Design the moving tube of a linear actuator, which carries up to 3,400 N in push and pull over 150 mm of travel. It slides in a plastic bush of 28.3 mm bore behind a rubber wiper, in dust and splashes. Taking its rear end as datum, a ball nut enters 24 mm with an M25 x 1.5 nose; the screw inside reaches 202 mm forward when retracted, and carries a 22.6 mm guide disc that must run in the tube. At the front a stud adapter enters 17 mm, also with M25 x 1.5, and has an O-ring of 1.5 mm cord in a 23 mm groove right behind its shoulder. A ring magnet, 28.1 mm in bore, sits on the outside from 25 to 31 mm. Yearly need: 3,000.

The length follows from what lies inside: 202 mm of screw, 17 mm of adapter and 6 mm of clearance make 225 mm. Cold-drawn S355 tube, 28 x 2.5 mm, already has the right outside for the bush and a 23 mm bore that leaves the guide disc 0.2 mm a side. It needs sawing, turning and threading at both ends, and nickel plating outside against rust and wear under the wiper.

Each M25 x 1.5 thread runs out in a 25.4 mm relief. That is the weakest section: 1.3 mm of wall, 109 mm², so 3,400 N gives 31 MPa. The front mouth is opened to the same 25.4 mm for 3 mm, which leaves the O-ring 1.2 mm of radial room and squeezes it by 20%. Small chamfers break the outer edges at both ends.

The model, in CadQuery:

```python
"""Push tube. z = 0 is its front end, where the stud adapter enters; the brief's datum, the rear end, is at z = 225."""

import cadquery as cq

EDGE = 0.3
RELIEF_L = 3
PUSH_L = 225
PUSH_D = 28
PUSH_BORE = 23
PUSH_THREAD = 25
PUSH_THREAD_L = 22
PUSH_MOUTH_D, PUSH_MOUTH_L = 25.4, 3


def rod(d, z0, z1):
    return cq.Workplane("XY", origin=(0, 0, z0)).circle(d / 2).extrude(z1 - z0)


tube = rod(PUSH_D, 0, PUSH_L).faces("<Z or >Z").edges().chamfer(EDGE)
tube = tube.cut(rod(PUSH_BORE, 0, PUSH_L))
for mouth, way in ((0, 1), (PUSH_L, -1)):
    tube = tube.cut(rod(PUSH_THREAD, *sorted((mouth, mouth + way * PUSH_THREAD_L))))
    tube = tube.cut(
        rod(PUSH_MOUTH_D, *sorted((mouth + way * PUSH_THREAD_L, mouth + way * (PUSH_THREAD_L + RELIEF_L))))
    )
tube = tube.cut(rod(PUSH_MOUTH_D, 0, PUSH_MOUTH_L))
tube = tube.faces("<Z").edges(cq.selectors.RadiusNthSelector(0)).chamfer(EDGE)

result = tube
```
